At the tail of a robot scrubber, a suction hose rises from the squeegee into the frame, close to the feet of a standing rider. It needs a cover.

- Datum: y is behind the rear axle, z above the floor, x from the centre.
- The frame plate's underside is at z 300 and ends at y 330.
- The hose is 44 mm in diameter. It starts at y 348, z 63 and leans forward as it rises. Its lower end swings 38 mm to each side and lifts by nearly 60 mm.
- A folding platform passes round the cover. It turns about a pivot at y 352, z 215. Its opening is 204 mm wide and, folded up, reaches up to z 310.
- The squeegee's flat parts stay below z 130 when lifted.
- A shoe may push the lower edge forward with 300 N.
- Water spray and dirt; 200 a year.

The hose's movement sets the inside. Swung fully, its side is 38 + 22 = 60 mm from the centre, and the cheeks' inner faces stand at 81 mm. The back's inner face is at y 390, clear of the lifted hose. Outside, the hood is 170 mm wide, which leaves 17 mm to the platform on each side.

It is one piece of 4 mm S235, laser cut and bent. A flat leaf reaches from y 300, so 30 mm of it lies under the frame plate for welding. The sheet then slopes down and back, and hangs to z 140. The cheeks stop about 10 mm under the slope's bend, so the two sets of bends don't run into each other.

The shoe's push acts 158 mm below the leaf. On its 150 × 4 section that gives 300 × 158 / 400 = 119 MPa, about half of yield. The hood is powder coated with the frame.

The model, in build123d:

```python
"""Tail hood."""

from build123d import *

BASE_Z = 305
PLATE = 5
FRAME_Z = BASE_Z - PLATE
PLATFORM_PIVOT = (352, 215)
TAIL_HOOD_X, TAIL_HOOD_Y, TAIL_HOOD_Z, TAIL_HOOD_T = 85, 392, 140, 4
level = lambda z: Plane.XY.offset(z)
side = lambda x: Plane.YZ.offset(x)  # sketches in y and z, looking to the left


def pad(plane, outline, depth, mode=Mode.ADD):
    """Extrudes a sketch from a plane, in the part that is being built."""
    extrude(plane * outline, amount=depth, dir=plane.z_dir, mode=mode)


def strip(points, t, radius=None):
    """Section of a bent sheet about its middle line; the inner radius is one thickness unless given."""
    with BuildSketch() as section:
        with BuildLine():
            FilletPolyline(*points, radius=(radius or t) + t / 2)
        trace(line_width=t)
    return section.sketch


t = TAIL_HOOD_T
x, top = TAIL_HOOD_X - t / 2, FRAME_Z - t / 2
with BuildPart() as hood:
    pad(side(2 * t - x), strip([(300, top), (PLATFORM_PIVOT[0], top), (TAIL_HOOD_Y, top - 44), (TAIL_HOOD_Y, TAIL_HOOD_Z)], t), 2 * x - 4 * t)
    pad(level(TAIL_HOOD_Z), strip([(-x, TAIL_HOOD_Y - 48), (-x, TAIL_HOOD_Y), (x, TAIL_HOOD_Y), (x, TAIL_HOOD_Y - 48)], t), top - 54 - TAIL_HOOD_Z)

result = hood.part
```
